- The platform on which a cinema camera rides on a drone; it tilts with the camera.
- Datum: centre line, directly above the tilt axis; y aft.
- Below: a metal cradle, 34 mm wide from y -34 to 12, with M3 threads at x ±5, y -29 and 6. A channel across its top, 25 mm wide and 2.5 deep at y -13, lets a strap pass under the plate.
- Above: a 2 mm rubber pad, then the camera, 101 mm wide from y -80 to 12. Its 1/4-20 thread, 7.5 mm deep, is at y -46. The screw is 9.5 mm long. The camera must shift at least 10 mm fore and aft for balance.
- Two straps, 20 mm wide and 1.6 thick, go round camera and plate at y -70 and -13.
- Load: 45 N at y -48.
- Room: propeller tips pass 66 mm from the centre line; stay within 65 forward of y -40.
- Outdoors, dry. Quantity: 100 a year.

The camera's screw sets the thickness. Through a 3 mm plate and a 2 mm pad, 4.5 mm of it enters the 7.5 mm thread.

Strength is no issue. The load stands 14 mm ahead of the cradle's edge, so 45 N makes 0.63 N m. Only the 34 mm of width over the cradle is sure to carry it, and with that the stress is 12 MPa. Phenolic laminate is ample, and I rout the outline and every opening from one sheet.

The camera screw runs in a slot of 20 x 6.5 mm on the centre line, which gives 13.5 mm of shift and keeps the camera midway between the propellers. Strap slots of 24.5 x 3.5 mm stand at x ±56, so the straps rise close to the camera's flanks.

The front part is 126 mm wide and stays inside the propeller limit. Behind it the plate spreads to 177 mm. A third pair of strap slots, a second screw slot further forward and some small holes are free.

CAD program (CadQuery, mm):

```python
"""Camera plate."""

import math
import cadquery as cq

BOLT_HOLE = 3.2
DECK_T = 3
STRAP_SLOT = (24.5, 3.5)
CRADLE_SCREWS = [(x, y) for x in (-5, 5) for y in (-29, 6)]
CAMERA_PLATE = [(35, -107, 3), (45, -91, 8), (63, -89, 8), (63, -36, 30), (90.5, -3, 5), (50, 28, 20)]
PLATE_HOLES, WING_SLOT, WING_SLOT_AT, WING_SLOT_TURN = [(80, -4), (28, -100), (14.5, -93)], (14, 3), (60, 11), 36
QUARTER_SLOT, QUARTER_SLOT_YS = (20, 6.5), (-50, -93)  # for the 1/4-20 camera screw; on the centre line only, which keeps the camera 21 from the upper propellers, whose tips pass 72 from that line
CAMERA_STRAP_YS = (-70, -13)
CAMERA_STRAP_X = 56


def both_sides(points):
    return [(s * x, *rest) for x, *rest in points for s in (1, -1)]


def mirrored(half):
    """A closed outline from its port half."""
    return [*half, *[(-x, *rest) for x, *rest in reversed(half) if x]]


def outline(corners, thickness):
    """A plate from corners (x, y, radius)."""
    body = cq.Workplane("XY").polyline([c[:2] for c in corners]).close().extrude(thickness)
    for x, y, radius in corners:
        body = body.edges(cq.selectors.NearestToPointSelector((x, y, thickness / 2))).fillet(radius)
    return body


plate = (
    outline(mirrored(CAMERA_PLATE), DECK_T)
    .faces(">Z")
    .workplane(origin=(0, 0, 0))
    .pushPoints([*CRADLE_SCREWS, *both_sides(PLATE_HOLES)])
    .hole(BOLT_HOLE)
    .pushPoints(both_sides([(CAMERA_STRAP_X, y) for y in (*CAMERA_STRAP_YS, sum(CAMERA_STRAP_YS) / 2)]))
    .slot2D(*STRAP_SLOT, 90)
    .cutThruAll()
    .pushPoints([(0, y) for y in QUARTER_SLOT_YS])
    .slot2D(*QUARTER_SLOT, 90)
    .cutThruAll()
)
for at in both_sides([WING_SLOT_AT]):
    plate = plate.pushPoints([at]).slot2D(*WING_SLOT, -math.copysign(WING_SLOT_TURN, at[0])).cutThruAll()

result = plate
```
